Between the deck and the sensor head of a small indoor robot stands a fixed support, 4,000 a year, through which a harness with a plug of 13.8 x 3.4 mm must be threaded at y 1.8. From the floor midway between the wheels (y rearward, z up), the deck offers a flat seat at z 50.5, 45 wide from y -22 to 13.2, and the head a flat underside at z 75.2 that rises ahead of y -15 to z 79.2 at y -58.8; both have recesses of 5.6 mm, 0.8 deep, with holes for 2.6 x 8 screws at (±13, -11.5) and (±13, 2.5), and the head's own screw wells, 5.6 mm across at (±17.6, -42) and (±17.5, 36), must stay open from below. A hand may lean on the head with 100 N, 35 mm to one side, or push it sideways with 30 N at z 90, and a knock may drive its lens rearward with 50 N at z 93.2.

With a leaning hand the support wants to tip over the edge of its foot. The foot is 32 mm wide, so the far pair of screws takes 100 × 19 / 29 / 2 = 33 N each, which a thread formed in ABS can hold. A knock on the lens pulls harder: it tips the support over the foot's rear edge, 18 mm behind the front pair, which takes 50 × 42.7 / 18 / 2 = 59 N each. On 4 mm of full thread that is 59 / (π × 2.6 × 4) = 1.8 MPa of shear, still little for ABS. The same four bosses run up to the head and take its screws from above. Spigots of 5.2 mm at both ends engage the recesses and back up the screws against the push sideways.

The head reaches far forward, so the neck widens upward, from 23 mm deep at the foot to about 55 mm at the top, with two arms that lean forward under the head. They end just behind its front screw wells.

Because everything widens upward and the front window is open at the top, one ABS moulding with 1.8 mm walls comes out without a slide. The window narrows downward only by its draft, to a half width of 9.3 mm at z 57.4 and 9.2 mm at z 50.5, so its sides grow from 1.6 mm at the top to 2.2 mm at the sill and 2.4 mm at the floor. With a half width of 7.8 mm at the sill they would be 3.7 mm thick there, twice the other walls, and would sink. The harness goes through a 16 x 5 mm slot in the floor and up the hollow behind the window.

CAD program (FreeCAD, mm):

```python
"""Neck."""

import math
import FreeCAD as App
import Part
from FreeCAD import Vector

WALL = 1.8
RIB = 1.2
DRAFT, CORE_DRAFT = 1, 0.75  # degrees: on faces that show, and on bosses and ribs
PLAY = 0.2  # between mouldings that go into each other
LEAD_IN = 0.3
INSIDE_R, ROOT_R = WALL / 2, WALL / 4  # inside corners between walls, and at the roots of ribs and bosses
SCREW_PILOT = 2
BOSS_D = 5.4
TAIL_Y = 92.3
NECK_SEAT_Z = 50.5
NECK_ROWS = [(NECK_SEAT_Z, 16, -16.6, 6.5), (57.4, 19, -19.8, 10.7), (63.8, 19.2, -20.2, 10.9), (79, 21.5, -41, 19.5)]
NECK_CORNER, NECK_LAND_Y = 1.2, 16.6  # the land, under the head, takes the gate
WINDOW_ROWS = [(NECK_SEAT_Z, 9.2), (57.4, 9.3), (63.8, 9.4), (81, 9.7)]  # z, half width; it narrows only by the draft, so that its sides stay thin
WINDOW_BACK_Y, WINDOW_FLARE, WINDOW_WALL = -3, 18, 1.5
NECK_SCREWS = [(13, -11.5), (13, 2.5)]
NECK_SPIGOT = 0.8
DUCT_Y = 1.8
DUCT = (16, 5)
HEAD_Z0 = 75.2
FACE_Y = -58.8
CHIN_Y, CHIN_Z = -15, 79.2
DRUM_TOP = 121


def tan(degrees):
    return math.tan(math.radians(degrees))


def both_sides(places):
    return [(side * x, y) for x, y, *_ in places for side in (1, -1)]


def whole(half):
    """A symmetric outline from its half."""
    return [*half, *[(-x, y) for x, y in half[::-1]]]


def outline(points, z):
    """Closed wire through points at height z."""
    corners = [Vector(x, y, z) for x, y in points]
    return Part.makePolygon(corners + corners[:1])


def side_prism(points):
    """A prism along x, right across the part, from its (y, z) outline."""
    corners = [Vector(-TAIL_Y, y, z) for y, z in points]
    return Part.Face(Part.makePolygon(corners + corners[:1])).extrude(Vector(2 * TAIL_Y, 0, 0))


def post(x, y, d, root_z, tip_z, draft=CORE_DRAFT):
    """A round boss or cored hole along z: d at its tip, wider toward its root."""
    height = abs(tip_z - root_z)
    return Part.makeCone(d / 2 + height * tan(draft), d / 2, height, Vector(x, y, root_z), Vector(0, 0, tip_z - root_z))


def rib(x, y, size_x, size_y, root_z, tip_z, draft=CORE_DRAFT):
    """A rib or pocket along z: size_x by size_y at its tip, wider toward its root."""
    sections = []
    for z in (root_z, tip_z):
        grow = abs(tip_z - z) * tan(draft)
        dx, dy = size_x / 2 + grow, size_y / 2 + grow
        sections.append(outline([(x - dx, y - dy), (x + dx, y - dy), (x + dx, y + dy), (x - dx, y + dy)], z))
    return Part.makeLoft(sections, True, True)


def pilot(x, y, d, mouth_z, floor_z):
    """Cored hole for a thread-forming screw, with its lead-in."""
    way, mouth = math.copysign(1, floor_z - mouth_z), d / 2 + d * tan(CORE_DRAFT)
    depth = abs(floor_z - mouth_z)
    down = Vector(0, 0, way)
    lead_in = Part.makeCone(mouth + LEAD_IN, mouth, LEAD_IN, Vector(x, y, mouth_z), down)
    hole = Part.makeCone(mouth, mouth - depth * tan(CORE_DRAFT), depth - LEAD_IN, Vector(x, y, mouth_z + way * LEAD_IN), down)
    return hole.fuse(lead_in)


def neck_section(row, inset=0):
    z, half, front, rear = row
    x, y0, y1 = half - inset, front + inset, rear - inset
    c = NECK_CORNER
    return outline(whole([(x - c, y0), (x, y0 + c), (x, y1 - c), (x - c, y1)]), z + inset / 2)


def window_section(z, half, back_y, corner_r=0):
    knee_y, tip_y = NECK_ROWS[2][2], NECK_ROWS[3][2] - 4
    front = [(half + (knee_y - tip_y) * tan(WINDOW_FLARE), tip_y), (half, knee_y)]
    if not corner_r:
        return outline(whole([*front, (half, back_y)]), z)
    points = [Vector(x, y, z) for x, y in whole([*front, (half, back_y - corner_r), (half - corner_r, back_y)])]
    bulge = corner_r * (1 - math.sqrt(0.5))
    middles = {2: Vector(half - bulge, back_y - bulge, z), 4: Vector(bulge - half, back_y - bulge, z)}
    edges = []
    for i, start in enumerate(points):
        end = points[(i + 1) % len(points)]
        if i in middles:
            edges.append(Part.Arc(start, middles[i], end).toShape())
        else:
            edges.append(Part.LineSegment(start, end).toShape())
    return Part.Wire(edges)


def over_neck():
    """All that lies over the head's underside, on which the neck ends."""
    return side_prism([(2 * FACE_Y - CHIN_Y, 2 * CHIN_Z - HEAD_Z0), (CHIN_Y, HEAD_Z0), (TAIL_Y, HEAD_Z0), (TAIL_Y, DRUM_TOP), (2 * FACE_Y - CHIN_Y, DRUM_TOP)])


def neck_outside():
    outside = Part.makeLoft([neck_section(row) for row in NECK_ROWS], True, True)
    outside = outside.cut(over_neck())
    land = [(NECK_LAND_Y + (z - HEAD_Z0) * tan(DRAFT), z) for z in (NECK_SEAT_Z - WALL, DRUM_TOP)]
    outside = outside.cut(side_prism([*land, (TAIL_Y, DRUM_TOP), (TAIL_Y, NECK_SEAT_Z - WALL)]))
    for x, y in both_sides(NECK_SCREWS):
        outside = outside.fuse(post(x, y, BOSS_D - PLAY, NECK_SEAT_Z, NECK_SEAT_Z - NECK_SPIGOT, 5 * DRAFT))
        outside = outside.cut(pilot(x, y, SCREW_PILOT, NECK_SEAT_Z - NECK_SPIGOT, NECK_ROWS[2][0] - WALL))
    return outside


def make_neck():
    (low_z, _), (sill_z, _), _, (top_z, top_half) = WINDOW_ROWS
    lean = lambda z: (top_z - z) * tan(CORE_DRAFT)
    floor_z = NECK_SEAT_Z + WALL

    # the window, its flat back in one face
    window = Part.makeLoft([window_section(z, half, WINDOW_BACK_Y - lean(z), INSIDE_R) for z, half in WINDOW_ROWS], True, True)
    faces = [f for f in window.Faces if abs(f.CenterOfMass.x) > 1 or f.CenterOfMass.y < 2 * WINDOW_BACK_Y]
    back = [Vector(half - INSIDE_R, WINDOW_BACK_Y - lean(z), z) for z, half in WINDOW_ROWS]
    back += [Vector(-p.x, p.y, p.z) for p in back[::-1]]
    faces.append(Part.Face(Part.makePolygon(back + back[:1])))
    shell = Part.makeShell(faces)
    shell.sewShape()
    window = Part.makeSolid(shell)

    cheeks = Part.makeLoft([window_section(z, top_half + WINDOW_WALL + lean(z), WINDOW_BACK_Y + WINDOW_WALL + lean(z)) for z in (low_z, top_z)], True, True)

    room = Part.makeLoft([neck_section(row, WALL) for row in NECK_ROWS], True, True)
    room = room.cut(Part.makeBox(100, 100, WALL, Vector(-50, -50, NECK_SEAT_Z)))

    # within the cheeks, the floor and the front wall stay up to the sill
    sill = Part.makeBox(100, 100, sill_z - NECK_SEAT_Z + 1, Vector(-50, -60, NECK_SEAT_Z - 1)).cut(room)
    opening = window.cut(sill)
    opening = opening.makeFillet(ROOT_R, [e for e in opening.Edges if abs(e.CenterOfMass.z - floor_z) < 0.01])

    room = room.cut(cheeks)
    for x, y in both_sides(NECK_SCREWS):
        # the seam of each boss is turned into the cheek or web beside it
        boss = post(x, y, BOSS_D, NECK_SEAT_Z, top_z)
        room = room.cut(boss.rotated(Vector(x, y, 0), Vector(0, 0, 1), 225 if x > 0 else -45))
    for x, y in both_sides([(top_half + WINDOW_WALL, WINDOW_BACK_Y + WINDOW_WALL + 1)]):  # webs from the window's corners to the rear bosses
        room = room.cut(rib(x, y, RIB, 4, NECK_SEAT_Z, top_z))

    neck = neck_outside().cut(room).cut(opening)
    for x, y in both_sides(NECK_SCREWS):
        neck = neck.fuse(post(x, y, BOSS_D - PLAY, HEAD_Z0, HEAD_Z0 + NECK_SPIGOT, 5 * DRAFT))
        neck = neck.cut(pilot(x, y, SCREW_PILOT, HEAD_Z0 + NECK_SPIGOT, NECK_ROWS[2][0]))
    return neck.cut(rib(0, DUCT_Y, *DUCT, floor_z + 0.1, NECK_SEAT_Z, 10 * DRAFT))


result = make_neck()
Part.show(result)
```
